Copper wire is wound tightly round the 36 teeth of a motor stator, and on each end of the steel stack something must keep it from cutting through to the metal at the tooth edges. The stack has a 76 mm bore, a yoke out to 80.4 mm diameter, and teeth 3.6 mm wide, centred at 0° and every 10° on, that reach their wider tips at 49.6 mm radius; it already has a 0.15 mm epoxy coat, and at one end a hub shoulder lies 0.5 mm from the steel, which leaves 0.35 mm beyond the coat. Windings reach 130 °C for seconds at up to 75 V, and 2,000 pieces are needed a year.

The epoxy coat is thinnest where wire tension is highest, at the edges where each turn bends over a tooth. A tough film laid on the end face takes that pressure.

I use one flat ring with 36 fingers, so a single piece covers the whole end and can't be put on a wrong tooth. PET film 0.35 mm thick fits the room left for it and suits short spells at 130 °C. A steel-rule die cuts the outline in one stroke.

The fingers are as wide as the teeth, 3.6 mm, and end at 49.6 mm radius, where the tips widen. Wider fingers would reach into the slots and take winding space.

The ring covers the yoke from 76.1 to 80.6 mm diameter. Its bore stays just clear of the hub that the stack slides onto. Winding and varnish hold it, so it needs no holes or tabs.

The part in CadQuery (millimetres):

```python
"""End insulator."""

import cadquery as cq

SLOTS = 36
STATOR_BORE = 76
YOKE_D = 80.4
TOOTH_W = 3.6
SHOE_R = 49.6
INSULATOR_T = 0.35

teeth = (
    cq.Workplane("XY")
    .polarArray((SHOE_R + STATOR_BORE / 2) / 2, 0, 360, SLOTS)
    .rect(SHOE_R - STATOR_BORE / 2, TOOTH_W)
    .extrude(INSULATOR_T)
)

bore = cq.Workplane("XY").circle(STATOR_BORE / 2 + 0.05).extrude(INSULATOR_T)

insulator = (
    cq.Workplane("XY")
    .circle(YOKE_D / 2 + 0.1)
    .extrude(INSULATOR_T)
    .union(teeth)
    .cut(bore)
)

result = insulator
```
